The flat electronics body of a spraying drone is open at its sides. This part closes one side against spray and rinsing water.

Datum: body centre on the lower plate's upper face; x points out through this side, z up.
- Two level plates, 36 mm apart. Their edges lie at x = 126 for y within ±24, slope to x = 113 at y = ±44, then run straight on.
- One M3 screw comes through each plate at x = 121.5, y = 0, and must find a thread here.
- At both ends stands an arm fitting, whose flank runs at 45°, parallel to the body's diagonal and 19 mm from it. The joints are sealed with silicone.
- Leads and fittings fill the inside up to x = 105.
- It carries no flight load.
- Needed: 120 a year.

With no load to carry, the wall only has to follow a bent outline and hold two threads. PETG stands water, and filament printing makes the bends, the post and the slanted ends in one piece. It prints standing on its edge, 36 mm high, so no outer face overhangs.

The skin is 2.4 mm thick and flush with the plates' edges. Its ends are cut at 45° and stay 0.2 mm off the arm fittings, a gap that silicone fills. An 8 mm square post grows from the middle of the wall. It has a 4 mm hole at each end for a heat-set M3 insert, because threads cut in the plastic would wear when the body is opened. The holes are 6 mm deep for 4 mm inserts, which leaves room for displaced plastic and the screw's tip. At least 2 mm of plastic surrounds each insert.

CAD program (CadQuery, mm):

```python
"""Side wall."""

from math import atan2, sqrt, tan
import cadquery as cq

BODY_GAP = 36
BODY_SIDE, BULGE, BULGE_FLAT, BULGE_FOOT = 113, 126, 24, 44
WALL_T, WALL_BOSS = 2.4, 9
WALL_SCREW_AT = BULGE - WALL_BOSS / 2
INSERT_M3 = (4, 4)
ROOT_W = 38
CLAMP_PLAY = 0.2


def side_line(inset, corner):
    """The body's +x side, inset, ending on lines that run `corner` beside the arms."""
    end, shift = BODY_SIDE - inset - corner * sqrt(2), inset * tan(atan2(BULGE - BODY_SIDE, BULGE_FOOT - BULGE_FLAT) / 2)
    half = [(BULGE - inset, BULGE_FLAT - shift), (BODY_SIDE - inset, BULGE_FOOT - shift), (BODY_SIDE - inset, end)]
    return [(x, -y) for x, y in half[::-1]] + half


def wall_blank(screws):
    """A wall on the +x side, with a post and two insert holes for each screw. The silicone that seals it to roots and plates is left off"""
    beside = ROOT_W / 2 + CLAMP_PLAY
    wall = (
        cq.Workplane("XY")
        .polyline(side_line(0, beside) + side_line(WALL_T, beside)[::-1])
        .close()
        .extrude(BODY_GAP)
    )
    posts = (
        cq.Workplane("XY")
        .pushPoints([(WALL_SCREW_AT - 0.5, y) for y in screws])
        .rect(WALL_BOSS - 1, WALL_BOSS - 1)
        .extrude(BODY_GAP)
        .edges("|Z")
        .fillet(2)
    )
    holes_at = [(WALL_SCREW_AT, y) for y in screws]
    depth = INSERT_M3[1] + 2
    bottom_holes = cq.Workplane("XY").pushPoints(holes_at).circle(INSERT_M3[0] / 2).extrude(depth)
    top_holes = bottom_holes.translate((0, 0, BODY_GAP - depth))
    return wall.union(posts).cut(bottom_holes).cut(top_holes)


result = wall_blank([0])
```
